This part is the main earth path from the switch frame to the cabinet's ground bus.

Heights are from the cabinet's underside; depths are from the rear face of the frame's beam. On the beam there are two M10 bolts at heights 440 and 640. The beam ends 20 mm outboard of them, and its lower flange juts 55 mm rearward from that face, with its upper side at 380 and a 16 mm inside radius above that. The ground bus's front face is 526 mm back, with two M10 bolts at 177.8 and 222.2, in the same upright plane as the beam's. Installers' cables rise just inboard, so keep it narrow.

It must carry 100 kA for 0.05 s. Number needed: 150 a year.

A braid would hang among the cables, and the frame's bolted steel joints are no main earth path. A stiff copper bar, bent twice into a step, stays where it is put.

It is 40 mm wide, so it just reaches the beam's end, and 8 mm thick. The bolt holes leave (40 − 11) × 8 = 232 mm². At 100 kA for 0.05 s this warms by about 50 K, which copper and its joints can take.

The upper leg lies on the beam. The level run's underside is at 400 mm: 20 mm above the flange and clear of its radius, yet low enough for the lower nut at 440 to sit on flat copper. The rear leg then drops to 158 mm, past both bus bolts.

Both bends go the easy way, with a 12 mm inside radius. The holes are drilled in a jig after bending, since two bends would otherwise add their errors over half a metre. Joint faces are left bare and greased.

The part in build123d (millimetres):

```python
"""Bond bar."""

import math
from build123d import *

INNER_POST_D = 76
MOUNT_Y, BRACE_Y = 600, 1060
BEAM_T = 10
BEAM_END_Z = (440, 640)
NEMA = 44.45
GROUND_Z = 200
BOND_BAR_W, BOND_BAR_T, BOND_BAR_R, BOND_BAR_Z = 40, 8, 12, 400  # from the switch frame to the ground bus
CUT = Mode.SUBTRACT


def both(*values):
    return [side * v for v in values for side in (-1, 1)]


def facing_up(edges):
    face = Face(Wire(edges))
    return face if face.normal_at().Z > 0 else -face


def outline(*corners):
    """A polygon; a corner (a, b, r) is rounded."""
    spots, bends = [Vector(*c[:2]) for c in corners], []
    for k, (corner, here) in enumerate(zip(corners, spots)):
        r = corner[2] if len(corner) > 2 else 0
        back, ahead = (spots[k - 1] - here).normalized(), (spots[(k + 1) % len(spots)] - here).normalized()
        half = math.radians(back.get_angle(ahead)) / 2
        reach = r / math.tan(half)
        bends.append((here + back * reach, here + (back + ahead).normalized() * (r / math.sin(half) - r), here + ahead * reach) if r else (here,))
    edges = []
    for last, bend in zip(bends[-1:] + bends, bends):
        if (bend[0] - last[-1]).length > 1e-6:
            edges.append(Edge.make_line(last[-1], bend[0]))
        if len(bend) == 3:
            edges.append(Edge.make_three_point_arc(*bend))
    return facing_up(edges)


def circles(d, centres=((0, 0),)):
    return [Face(Wire.make_circle(d / 2, Plane((a, b, 0)))) for a, b in centres]


def folded(t, *path, r=None):
    """The section of a folded sheet, which lies to the left of the path; the inside radius is r, or t."""
    r, spots = r or t, [Vector(*p) for p in path]
    lefts = [Vector(0, 0, 1).cross(b - a).normalized() for a, b in zip(spots, spots[1:])]
    near, far = [], []
    for here, before, after in zip(spots, lefts[:1] + lefts, lefts + lefts[-1:]):
        there, turn = here + (before + after) * (t / (1 + before.dot(after))), before.cross(after).Z
        radii = (0, 0) if abs(turn) < 1e-6 else (r + t, r) if turn > 0 else (r, r + t)
        near.append((here.X, here.Y, radii[0]))
        far.append((there.X, there.Y, radii[1]))
    return outline(*near, *far[::-1])


def pad(axis, start, end, *faces, mode=Mode.ADD):
    """Extrudes a sketch along an axis; its coordinates are (y, z) for X, (x, z) for Y and (x, y) for Z."""
    plane, way = {"X": (Plane.YZ.offset(start), (1, 0, 0)), "Y": (Plane.XZ.offset(-start), (0, 1, 0)), "Z": (Plane.XY.offset(start), (0, 0, 1))}[axis]
    extrude([plane.location * f for f in faces], amount=end - start, dir=way, mode=mode)


def pocket(axis, start, end, *faces):
    pad(axis, start, end, *faces, mode=CUT)


def holes(axis, start, end, d, centres=((0, 0),)):
    pocket(axis, start, end, *circles(d, centres))


BOND_BAR_BOLTS = [GROUND_Z + z for z in both(NEMA / 2)]

reach = BRACE_Y + INNER_POST_D - MOUNT_Y - BEAM_T - BOND_BAR_T
with BuildPart() as part:
    pad("X", *both(BOND_BAR_W / 2), folded(BOND_BAR_T, (0, BEAM_END_Z[1] + 20), (0, BOND_BAR_Z), (reach, BOND_BAR_Z), (reach, GROUND_Z - 42), r=BOND_BAR_R))
    holes("Y", 0, reach + BOND_BAR_T, 11, [(0, z) for z in (*BEAM_END_Z, *BOND_BAR_BOLTS)])

result = part.part
```
